The moving closure of a vacuum valve seals a 34.8 mm port on a flat seat and is pushed shut with up to 3.1 kN; heights are from its sealing face, and 2,000 are made a year. It carries a 36.09 x 3.53 mm O-ring, to be squeezed 20 to 25% with no trapped gas, and a bellows ring (bore 34, outside 47 mm) welded on at 6.5; above that it slides in a Ø20 mm bush, in air. At 48.2 a retainer screws into its end (M17 x 1 left-hand, 6.5 long) over a spindle head of Ø15.7 mm with its thrust face at 38.4, which presses, in a dimple 1 mm deep, a 10 mm ball centred at 34.4, and a key of 3 x 3 x 10 mm is centred at 31.5 with its crest 11.2 mm from the axis.

Head and stem are one turned piece of 304, so the bellows ring's weld is the only joint here between vacuum and air. The Ø47 head is 6.5 mm thick, with a Ø33.9 register to centre the bellows ring. The stem is Ø19.95 for the bush.

The O-ring sits in a dovetail 2.8 mm deep, which gives 0.73 / 3.53 = 21% squeeze when the face lands on metal. The mouth, 3.3 mm between its rounded lips, is narrower than the cord and holds it. A Ø1.2 cross hole, opening into a small well in the face, vents both sides of the groove. It runs 0.5 mm clear of the floor, since a score there would leak past the ring.

The stem's end is bored in steps: the M17 thread, Ø16 for the spindle's head, Ø11 round the ball, and a spherical cup 3 mm deep. The cup spreads 3.1 kN over 66 mm², or 47 MPa. The key seat ends below the Ø16 bore.

CAD program (build123d, mm):

```python
"""Poppet. Poppet and stem in one; z = 0 is the face that lands on the seat."""

from math import radians, tan
from build123d import *

EDGE = 0.3  # broken edges and lead-ins
RIM = 0.5  # chamfer on the head's rim
SLIP = 0.1  # play of spigots in their sockets
RUN = 0.05  # play of the stem in the guide bush, and of the bush in bonnet and drive nut
SEAT, BODY_TOP = -18, 22
FLANGE_T = 15
BONNET_T = 12.7
BONNET_AT = BODY_TOP + FLANGE_T
BONNET_TOP = BONNET_AT + BONNET_T
DRILL_POINT = 140
SEAT_SEAL_ID, SEAT_CORD = 36.09, 3.53
DOVETAIL_MOUTH, DOVETAIL_DEPTH, DOVETAIL_ANGLE, DOVETAIL_LIP_R, DOVETAIL_ROOT_R = 3, 2.8, 66, 0.25, 0.7
DOVETAIL_D = SEAT_SEAL_ID + SEAT_CORD
DOVETAIL_FLOOR = DOVETAIL_MOUTH + 2 * DOVETAIL_DEPTH / tan(radians(DOVETAIL_ANGLE))
BLEED_D, BLEED_AT = 1.2, 1.7  # a cross hole through both flanks, clear of the sealing floor, vents each side of the ring
WELL_D, WELL_AT, WELL_DEPTH = 2.5, 14.5, 3.5  # opens the cross hole's inner end to the seat port
STROKE = 22.5
POPPET_D, POPPET_T = 47, 6.5
POPPET_AT = SEAT + STROKE
REGISTER_D, REGISTER_H = 34, 1  # centres an adapter on the poppet and one on the bonnet
GUIDE_D = 20
BUSH_HEAD_T = 6
OPEN_STOP = BONNET_TOP + BUSH_HEAD_T  # the drive nut's face on the bush
KEY_W, KEY_L, KEY_SUNK, KEY_AT = 3, 10, 1.8, 31.5  # its middle, from the poppet's face
KEY_SEAT_W = KEY_W - 0.02  # tight fit P9 in the stem
KEY_FLOOR = (GUIDE_D - RUN) / 2 - KEY_SUNK
RETAINER_D = 17
RETAINER_PITCH = 1
RETAINER_L = 6.5
RETAINER_HEAD_T = 3
RETAINER_AT = OPEN_STOP - RETAINER_HEAD_T
STEM_TOP = RETAINER_AT - POPPET_AT  # from the poppet's face
SOCKET_D, SOCKET_DEPTH, SOCKET_THREAD_L = RETAINER_D - RETAINER_PITCH, 10.5, 8
BUTTON_T = 3
END_PLAY = 0.3
BALL_D = 10
BALL_ROOM_D = 11
CUP_DEPTH = 3
DIMPLE_DEPTH = 1
SPINDLE_AT = RETAINER_AT - RETAINER_L - END_PLAY - BUTTON_T
BALL_AT = SPINDLE_AT + DIMPLE_DEPTH - BALL_D / 2
BALL_ROOM_DEPTH = RETAINER_AT - BALL_AT + BALL_D / 2 - CUP_DEPTH
UP = (Align.CENTER, Align.CENTER, Align.MIN)


def rims(builder, d, *levels):
    """The circular edges of diameter d that lie at these levels."""
    circles = builder.edges().filter_by(GeomType.CIRCLE)
    return [e for e in circles if abs(2 * e.radius - d) < 1e-3 and any(abs(e.arc_center.Z - z) < 1e-3 for z in levels)]


def drilled_hole(d, depth):
    """A blind hole from z = 0 down to the drill's point."""
    with BuildPart() as hole:
        with BuildSketch(Plane.XZ):
            Polygon((0, 0), (0, -depth), (d / 2, d / 2 / tan(radians(DRILL_POINT / 2)) - depth), (d / 2, 0), align=None)
        revolve(axis=Axis.Z)
    return hole.part


with BuildPart() as poppet:
    Cylinder(POPPET_D / 2, POPPET_T, align=UP)
    Cylinder((REGISTER_D - SLIP) / 2, POPPET_T + REGISTER_H, align=UP)
    Cylinder((GUIDE_D - RUN) / 2, STEM_TOP, align=UP)
    with Locations((0, 0, STEM_TOP)):
        Hole(RETAINER_D / 2, SOCKET_THREAD_L)
        Hole(SOCKET_D / 2, SOCKET_DEPTH)
        Hole(BALL_ROOM_D / 2, BALL_ROOM_DEPTH)
    with Locations((0, 0, BALL_AT - POPPET_AT)):
        Sphere(BALL_D / 2, mode=Mode.SUBTRACT)
    chamfer(rims(poppet, POPPET_D, 0), RIM)
    chamfer(rims(poppet, GUIDE_D - RUN, STEM_TOP), EDGE)
    with BuildSketch(Plane.XZ), Locations((DOVETAIL_D / 2, 0)):
        Polygon((-DOVETAIL_MOUTH / 2, 0), (DOVETAIL_MOUTH / 2, 0),
                (DOVETAIL_FLOOR / 2, DOVETAIL_DEPTH), (-DOVETAIL_FLOOR / 2, DOVETAIL_DEPTH), align=None)
    revolve(axis=Axis.Z, mode=Mode.SUBTRACT)
    for side in -1, 1:
        fillet(rims(poppet, DOVETAIL_D + side * DOVETAIL_MOUTH, 0), DOVETAIL_LIP_R)
        fillet(rims(poppet, DOVETAIL_D + side * DOVETAIL_FLOOR, DOVETAIL_DEPTH), DOVETAIL_ROOT_R)
    add(Pos(WELL_AT, 0) * Rot(180, 0, 0) * drilled_hole(WELL_D, WELL_DEPTH), mode=Mode.SUBTRACT)
    add(Pos(POPPET_D / 2, 0, BLEED_AT) * Rot(0, 90, 0) * drilled_hole(BLEED_D, POPPET_D / 2 - WELL_AT), mode=Mode.SUBTRACT)
    with BuildSketch(Plane.YZ.offset(KEY_FLOOR)), Locations((0, KEY_AT)):
        SlotOverall(KEY_L, KEY_SEAT_W, rotation=90)
    extrude(amount=KEY_W, mode=Mode.SUBTRACT)

result = poppet.part
```
